Hold a robot's battery down at two places along its length, with 80 parts a year. The battery is 156 mm wide and its top stands 75 mm above the floor sheet, with a soft pad, 100 mm long across the battery and 7 mm high when squeezed, lying on it. The floor has M5 fixing points 94 mm to each side of the battery's centre line, its side walls stand at 117 mm, an electronics tray hangs 95 mm above it, and a jolt lifts the battery against each strap with 88 N.

The strap must bridge the battery, stay under the tray and land on the fixing points. A strip of 5052, 30 mm wide and 2 mm thick, is laser cut and bent four times into a hat. Its legs are 162 mm apart inside, 3 mm clear of the battery on each side. Its top ends 84 mm above the floor, 11 mm under the tray.

With the top taken as a beam resting on its legs, the load gives 44 N × (81 − 25) mm = 2.5 N m. On a section of 20 mm³ that is 123 MPa, under the sheet's yield of about 190. A 1.5 mm strip would see 219 MPa and stay bent.

The feet reach out to 108 mm, 9 mm short of the walls. Each has one 5.5 mm hole, far enough from the bend for a socket head.

The model, in CadQuery:

```python
"""Battery strap. Heights count from the ground: the floor sheet's upper face, on which the feet lie, is at z = 243."""

import cadquery as cq

FRAME_Z = 240
FRAME_T = 3
BELLY_BOLT_X = 94
STRAP_W = 30
STRAP_T = 2
STRAP_FOOT = 108
BATTERY = (156, 320, 120)
BATTERY_Z = 198
PAD_SQUEEZED = 7
CLEAR = {2.5: 2.9, 3: 3.4, 4: 4.5, 5: 5.5, 6: 6.6, 8: 9}
FLOOR_TOP = FRAME_Z + FRAME_T
BATTERY_TOP = BATTERY_Z + BATTERY[2]


def make_battery_strap():
    half, high = BATTERY[0] / 2 + 3, BATTERY_TOP + PAD_SQUEEZED
    inside = [
        (-STRAP_FOOT, FLOOR_TOP),
        (-half, FLOOR_TOP),
        (-half, high),
        (half, high),
        (half, FLOOR_TOP),
        (STRAP_FOOT, FLOOR_TOP),
    ]
    outside = [
        (STRAP_FOOT, FLOOR_TOP + STRAP_T),
        (half + STRAP_T, FLOOR_TOP + STRAP_T),
        (half + STRAP_T, high + STRAP_T),
        (-half - STRAP_T, high + STRAP_T),
        (-half - STRAP_T, FLOOR_TOP + STRAP_T),
        (-STRAP_FOOT, FLOOR_TOP + STRAP_T),
    ]
    strap = cq.Workplane("XZ").polyline(inside + outside).close().extrude(STRAP_W / 2, both=True)

    # bends: inside radius STRAP_T, outside radius 2 * STRAP_T
    strap = strap.edges("|Y").edges("not (<X or >X)").edges("not (<Z or >Z)").fillet(STRAP_T)
    strap = strap.edges("|Y").edges("not (<X or >X)").edges("<Z or >Z").fillet(2 * STRAP_T)

    # bolt holes in the feet
    return (
        strap.copyWorkplane(cq.Workplane("XY", origin=(0, 0, FLOOR_TOP + STRAP_T)))
        .pushPoints([(-BELLY_BOLT_X, 0), (BELLY_BOLT_X, 0)])
        .hole(CLEAR[5], STRAP_T)
    )


result = make_battery_strap()
```
